This tray is the lower half of a mopping robot's gearbox; 200,000 a year. Millimetres from the floor at the robot's centre: x right, y ahead, z up.

- Motor: can 24.2 across, 18.3 over its flats, 30.8 long, 8 mm end bosses. Axis along y at z 28; can from y 7 forward.
- Worm bearing: 5 square, y −20.7 to −15.3, same axis, 19 N thrust.
- Gear pins, 2 mm: (10.5, −5), (14.4, −19.5), (13.9, −34.5), (0, −40). Gears rest at z 26, 33, 29, 20.8; the last, 22 across, meshes outside the tray.
- Axle, 3 mm: y −5, z 16, enters from below. Wet wheels 32 × 10 at x ±30; worm wheel 19 × 8 at x 0.
- A 90.2 bore ring turns round it, z 13.7 to 20.4, with 0.4 radial play.
- Upper half's 5.4 mm posts stand at z 15.2, and its skirt, 90.3 bore, surrounds the tray's rim from z 21 up. Lower cover at z 13.6; 2.6 mm screws at (±20, 27), (±27, −29). Cover pegs, 2 mm: (±22.9, 18).

One part has to hold motor, pins and axle, because their spacing sets every gear mesh. I mould it in ABS, with everything for the motor and gears opening upward and everything for the wheels opening downward, so the mould needs no slide.

The two cover faces leave a 1.6 mm floor. The outside wall is the ring's journal, 89.4 mm across. Two saddles carry the motor on its lower flat, which stops it turning, with 0.1 mm of clearance at its round sides. Two end walls hold its bosses.

The bearing's pillar has two cheeks and a back. With 19 N acting 12.8 mm above the floor, the cheeks alone see under 18 MPa. The pins press into blind 1.97 mm holes, so no water comes up beside them. Closed vaults over the wheels keep their spray off the gears. The axle lies in a 3.2 mm slot that is open below, and a gap in the rim lets the last gear reach the ring.

CAD program (CadQuery, mm):

```python
"""Motor cover."""

import math
import cadquery as cq

WALL = 1.6
RIB = 1.0  # at its tip
DRAFT = 1
WINDOW_DRAFT = 3  # where steel shuts on steel
CLEAR_D = 3.1
BOSS_D = 5.4
LEAD_IN, COLLAR_H = 0.4, 1.8
MODULE = 0.5
FACE = 3.5
GEAR_GAP = 0.5
AXLE_TEETH = 36
SIDE_TEETH = 30
SIDE_FACE = 4
SMALL_TEETH, LARGE_TEETH = 20, 40  # three stages of 2 to 1
RING_MODULE = 1
RING_TEETH = 100
PINION_TEETH = 20
WORM_PITCH_D = 6
SIDE_PITCH_R = MODULE * SIDE_TEETH / 2
STAGE_ZS = [37 - k * (FACE + GEAR_GAP) for k in range(3)]  # the train steps down toward the ring
GEAR_HUB_D = 5
PIN_PRESS_D = 1.97
PIN_ZS = (21, 21, 21, 16)
WHEEL_D = 32
WHEEL_W = 10
TRACK = 60
AXLE_Y = -5
AXLE_Z = WHEEL_D / 2
AXLE_SEAT_D = 3.2
AXLE_GEAR_L = 8
MOTOR_D = 24.2
MOTOR_FLATS = 18.3
MOTOR_L = 30.8
MOTOR_SHAFT_L = 26
MOTOR_BOSS_D = 8
MOTOR_Y, MOTOR_Z = AXLE_Y + 12, AXLE_Z + (MODULE * AXLE_TEETH + WORM_PITCH_D) / 2
CRADLE_YS = (MOTOR_Y + 4, MOTOR_Y + 22)
STEADY_W, STEADY_L, STEADY_END = 5, 5.4, 1.5  # the worm's outer bearing; its closed end takes the thrust
STEADY_Y = MOTOR_Y - MOTOR_SHAFT_L - 0.2 - STEADY_END
FLOOR_Z, TRAY_R, TRAY_TOP_Z = 13.6, 44.7, 20.4
FLOOR_TOP_Z = FLOOR_Z + WALL
SKIRT_Z = TRAY_TOP_Z + 0.6
WELL_R, WELL_HALF = WHEEL_D / 2 + 1.2, WHEEL_W / 2 + 1
SEAT_X = TRACK / 2 - WELL_HALF - WALL / 2 - 0.3
GEARBOX_SCREWS = [(20, 27), (-20, 27), (-27, -29), (27, -29)]
COVER_PEGS = [(-SEAT_X, 18), (SEAT_X, 18)]
PINION_Z = TRAY_TOP_Z + 0.4


def lean(height, angle=DRAFT):
    """How far a drafted wall leans over a height."""
    return abs(height) * math.tan(math.radians(angle))


def polar(r, angle):
    return r * math.cos(math.radians(angle)), r * math.sin(math.radians(angle))


def heading(a, b):
    return math.degrees(math.atan2(b[1] - a[1], b[0] - a[0]))


SPUR_STEP = MODULE * (SMALL_TEETH + LARGE_TEETH) / 2
SHAFT_1 = (SIDE_PITCH_R + WORM_PITCH_D / 2, AXLE_Y)
SHAFT_2 = tuple(a + b for a, b in zip(SHAFT_1, polar(SPUR_STEP, -75)))
SHAFT_4 = (0, -RING_MODULE * (RING_TEETH - PINION_TEETH) / 2)
KNEE = math.degrees(math.acos(math.dist(SHAFT_2, SHAFT_4) / 2 / SPUR_STEP))
SHAFT_3 = tuple(a + b for a, b in zip(SHAFT_4, polar(SPUR_STEP, heading(SHAFT_4, SHAFT_2) - KNEE)))
SHAFTS = [SHAFT_1, SHAFT_2, SHAFT_3, SHAFT_4]
SIDE_WHEEL_Z = MOTOR_Z - SIDE_FACE / 2
POST_TOPS = [SIDE_WHEEL_Z, *STAGE_ZS[1:], PINION_Z]


def bosses(places, d, root, tip, draft=DRAFT):
    """Drafted posts of diameter d at their tips; subtracted, they are cored holes."""
    way = cq.Vector(0, 0, 1 if tip > root else -1)
    return cq.Workplane().newObject([
        cq.Solid.makeCone(d / 2 + lean(tip - root, draft), d / 2, abs(tip - root), cq.Vector(x, y, root), way)
        for x, y in places
    ])


def pin_holes(places, d, mouth, end, lead_in=0.0):
    """Straight holes that pins form, from the mouth to the end."""
    way = cq.Vector(0, 0, 1 if end > mouth else -1)
    holes = []
    for x, y in places:
        at = cq.Vector(x, y, mouth)
        hole = cq.Solid.makeCylinder(d / 2, abs(end - mouth), at, way)
        if lead_in:
            hole = hole.fuse(cq.Solid.makeCone(d / 2 + lead_in, d / 2, lead_in, at, way))
        holes.append(hole)
    return cq.Workplane().newObject(holes)


def ribs(lines, root, tip, t=RIB, draft=DRAFT):
    """Straight drafted ribs, t thick at their tips, each from one point to another."""
    more = 2 * lean(tip - root, draft)
    return cq.Workplane().newObject([
        cq.Workplane("XY", origin=((a[0] + b[0]) / 2, (a[1] + b[1]) / 2, root))
        .transformed(rotate=(0, 0, heading(a, b)))
        .rect(math.dist(a, b) + more, t + more)
        .extrude(tip - root, taper=draft)
        .val()
        for a, b in lines
    ])


def arch(x0, x1, y, z, r, mouth, end_draft=DRAFT):
    """A drafted vault along X: round about (y, z) with radius r, and open toward the height mouth."""
    up, (side, rise) = (1 if z > mouth else -1), polar(r, 1.5 * DRAFT)
    foot = side + lean(abs(z - mouth) + rise, 1.5 * DRAFT)
    return (
        cq.Workplane("YZ", origin=(x0 - 1, 0, 0))
        .moveTo(y - side, z + up * rise)
        .threePointArc((y, z + up * r), (y + side, z + up * rise))
        .lineTo(y + foot, mouth)
        .lineTo(y - foot, mouth)
        .close()
        .extrude(x1 - x0 + 2)
        .intersect(ribs([((x0, y), (x1, y))], mouth, z + up * (r + 0.1), 3 * r, end_draft))
    )


def wheel_well(side, grow, mouth):
    return arch(side * TRACK / 2 - WELL_HALF - grow, side * TRACK / 2 + WELL_HALF + grow, AXLE_Y, AXLE_Z, WELL_R + grow, mouth)


top, spigot = FLOOR_TOP_Z, SKIRT_Z + 2
foot, slot_x, cheek = TRAY_R - lean(TRAY_TOP_Z - FLOOR_Z, 0.55), AXLE_GEAR_L / 2 + 0.2, STEADY_W / 2 + 0.75

cover = (
    cq.Workplane("XZ")
    .polyline([(0, FLOOR_Z), (foot, FLOOR_Z), (TRAY_R, TRAY_TOP_Z), (TRAY_R - 0.05, spigot - LEAD_IN),
               (TRAY_R - LEAD_IN, spigot), (TRAY_R - WALL + 0.1, spigot), (foot - WALL, top), (0, top)])
    .close()
    .revolve(360, (0, 0, 0), (0, 1, 0))
)
cover = cover.cut(ribs([((0, 5 - TRAY_R), (0, -TRAY_R - 1))], spigot, TRAY_TOP_Z, RING_MODULE * PINION_TEETH + 4))  # lets the pinion out
for side in (-1, 1):
    cover = cover.union(wheel_well(side, WALL - 0.1, top))
cover = cover.union(arch(-SEAT_X, SEAT_X, AXLE_Y, AXLE_Z, AXLE_SEAT_D / 2 + WALL, top))

# the motor's cradle: a wall at each end, notched for the bosses, and two saddles
front, rear = MOTOR_Y - 0.8, MOTOR_Y + MOTOR_L + 1
cover = cover.union(ribs([((-9, front), (9, front)), ((-6.3, rear), (6.3, rear))], top, MOTOR_Z + 1, 1.2))
cover = cover.union(ribs([((-14, y), (14, y)) for y in CRADLE_YS], top, MOTOR_Z - 0.5, 1.2))
motor_plane = cq.Workplane("XZ", origin=(0, MOTOR_Y, MOTOR_Z))
motor = (
    motor_plane.circle(MOTOR_D / 2 + 0.1).extrude(-MOTOR_L, combine=False)
    .intersect(motor_plane.rect(2 * MOTOR_D, MOTOR_FLATS).extrude(-MOTOR_L, combine=False))
)
cover = cover.cut(motor)
notch = arch(-1.5, 1.5, 0, MOTOR_Z + 0.05, MOTOR_BOSS_D / 2 + 0.05, MOTOR_Z + 2).rotate((0, 0, 0), (0, 0, 1), 90)
for y in (front, rear):
    cover = cover.cut(notch.translate((0, y, 0)))

# the pillar of the worm's bearing: two cheeks, a back and a seat
back, mouth = STEADY_Y - 0.7, STEADY_Y + STEADY_L - 0.2
pillar_h = MOTOR_Z + 2 - top
half_t, end = 1.2 / 2 + lean(pillar_h), mouth + lean(pillar_h)
outer, inner = cheek + half_t, cheek - half_t
pillar = (
    cq.Workplane("XY", origin=(0, 0, top))
    .polyline([(-outer, back - half_t), (outer, back - half_t), (outer, end), (inner, end),
               (inner, back + half_t), (-inner, back + half_t), (-inner, end), (-outer, end)])
    .close()
    .extrude(pillar_h, taper=DRAFT)
)
cover = cover.union(pillar)
cover = cover.union(ribs([((0, back), (0, mouth))], top, MOTOR_Z - STEADY_W / 2, 1.2))

for at, z in zip(SHAFTS, POST_TOPS):
    cover = cover.union(bosses([at], GEAR_HUB_D + 0.4, top, z))
cover = cover.union(ribs([(SHAFT_4, (0, 1 - TRAY_R))], top, TRAY_TOP_Z - 1, WALL))
for at, z, floor in zip(SHAFTS, POST_TOPS, PIN_ZS):
    cover = cover.cut(pin_holes([at], PIN_PRESS_D, z, floor, LEAD_IN))
cover = cover.cut(bosses(SHAFTS[1:3], 2.8, FLOOR_Z, PIN_ZS[1] - WALL))

for side in (-1, 1):
    cover = cover.cut(wheel_well(side, 0, FLOOR_Z))
cover = cover.cut(arch(-TRACK / 2, TRACK / 2, AXLE_Y, AXLE_Z - 0.1, AXLE_SEAT_D / 2, FLOOR_Z))
cover = cover.cut(ribs([((0, AXLE_Y - 9.9), (0, AXLE_Y + 9.9))], AXLE_Z + 4, FLOOR_Z, 2 * slot_x, WINDOW_DRAFT))

# low rings, with pockets that locate the screw bosses of the next piece
rim = top + COLLAR_H
cover = (
    cover.union(bosses(GEARBOX_SCREWS, BOSS_D + 3, top, rim))
    .cut(bosses(GEARBOX_SCREWS, BOSS_D + 0.3, rim, top))
    .cut(pin_holes(GEARBOX_SCREWS, BOSS_D + 0.3, rim, rim - LEAD_IN, 0.3))
    .cut(pin_holes(GEARBOX_SCREWS, CLEAR_D, top, FLOOR_Z))
    .cut(pin_holes(COVER_PEGS, 2.2, FLOOR_Z, top, 0.3))
)

result = cover
```
